The upper end of a lifting cylinder needs a head that joins its tube permanently to a removable gland, tight at 18.5 MPa and without distorting the tube's honed 50 mm bore. The tube is 60 mm outside and turned to 58.94 mm over its last 21 mm; with the tube's end face as datum, the gland's lower end stands 15 mm above it, an O-ring on the gland seals at 20.6 mm in a 50 mm bore, its M58 × 1.5 thread starts at 32 mm, and its flange rests at 53 mm. A piston guide of 48 mm passes up to the gland, air must be let out just below the gland, a flat wall stands 38 mm from the axis, and 300 heads are needed a year.

I turn the head from S355 hollow bar, which welds well to the tube. It is 70 mm outside, 3 mm clear of the wall, and 73 mm long.

A socket of 59 mm, 20 mm deep, slips over the tube's turned end and centres it. The fillet weld then sits outside at the socket's mouth, 20 mm from the tube's end, and never breaks into the bore. Oil can creep into the socket, where the wall is 5.5 mm: 18.5 MPa × 29.5 / 5.5 gives about 99 MPa.

Above the socket the bore is 50 mm for the O-ring. A short cone opens it toward the M58 × 1.5 thread, so the ring isn't cut on its way in. An M8 × 1 hole for a bleed plug lies 8 mm above the tube's end, in the gap under the gland.

The model, in CadQuery:

```python
"""Cylinder head; Z = 0 is the socket's mouth, and the tube's end face lies at Z = 20."""

import cadquery as cq

LEAD_IN = 0.5

TUBE_BORE = 50
HEAD_D = 70
GLAND_THREAD = 58
SOCKET_D, SOCKET_L = 59, 20  # the head is centred on the tube's turned end and fillet-welded outside; no weld reaches the bore
BLEED_Z = SOCKET_L + 8
BLEED_D = 8
SLEEVE_L, SLEEVE_THREAD = 73, 26
SLEEVE_PROFILE = [
    (SOCKET_D / 2 + LEAD_IN, 0),
    (HEAD_D / 2, 0),
    (HEAD_D / 2, SLEEVE_L),
    (GLAND_THREAD / 2, SLEEVE_L),
    (GLAND_THREAD / 2, SLEEVE_L - SLEEVE_THREAD),
    (TUBE_BORE / 2 + 1, SLEEVE_L - SLEEVE_THREAD),
    (TUBE_BORE / 2, SLEEVE_L - SLEEVE_THREAD - 2),
    (TUBE_BORE / 2, SOCKET_L),
    (SOCKET_D / 2, SOCKET_L),
    (SOCKET_D / 2, LEAD_IN),
]

head = cq.Workplane("XZ").polyline(SLEEVE_PROFILE).close().revolve(360, (0, 0, 0), (0, 1, 0))
bleed = cq.Workplane("YZ", origin=(0, 0, BLEED_Z)).circle(BLEED_D / 2).extrude(HEAD_D)

result = head.cut(bleed)
```
